In the track tensioner of a crawler, a coil spring pushes the front wheel forward through two sliding arms, and this part passes the push, up to 23 kN, from the spring to the arms. Measured from the spring's axis, the arms' flat tail ends are 80 mm high and reach from 37.5 to 62.9 mm on each side; the spring is 92 mm outside, of 18 mm wire, and a cup 53 mm in diameter, which centres the spring, is welded in on the axis. Everything slides between frame walls 127.3 mm apart and, beyond 51 mm from the axis, between rails 81 mm apart in height, in grit and damp; 240 a year.

The spring presses the yoke onto the arms' ends, so the screws only hold the parts together and the plate works in bending. I laser-cut it from 12.7 mm S355.

Its body is 125 × 79 mm, just inside walls and rails. The spring is taller than that, so a 92 mm disc is added to the outline, which supports the whole coil and passes between the rails.

The disc also strengthens the middle. Each half of the spring puts 11.5 kN some 14 mm inside the edge of an arm, or 160 N m. Beside the 53.2 mm hole for the cup, 38.8 mm of plate is left: 153 MPa.

Four 11 mm holes take M10 screws into the arms, 50.2 mm out and 54 mm apart in height. There the 16 mm screw heads pass the spring by 3 mm. Less than 40 mm apart, they would touch it.

CAD program (build123d, mm):

```python
"""Yoke."""

from build123d import *

THICK = 12.7
M10_CLEAR = 11
ARM_Y = 37.5
ARM_THICK = 25.4
ARM_HEIGHT = 80
ARM_BOLT_SPAN = 54
YOKE, YOKE_R = (125, ARM_HEIGHT - 1), 4
GUIDE_D = 53
ARM_BOLT_Y = ARM_Y + ARM_THICK / 2
SPRING_D = 92
WELD_PLAY = 0.2

with BuildPart() as yoke:
    with BuildSketch():
        RectangleRounded(*YOKE, YOKE_R)
        Circle(SPRING_D / 2)
        Circle((GUIDE_D + WELD_PLAY) / 2, mode=Mode.SUBTRACT)
        with GridLocations(2 * ARM_BOLT_Y, ARM_BOLT_SPAN, 2, 2):
            Circle(M10_CLEAR / 2, mode=Mode.SUBTRACT)
    extrude(amount=THICK)

result = yoke.part
```
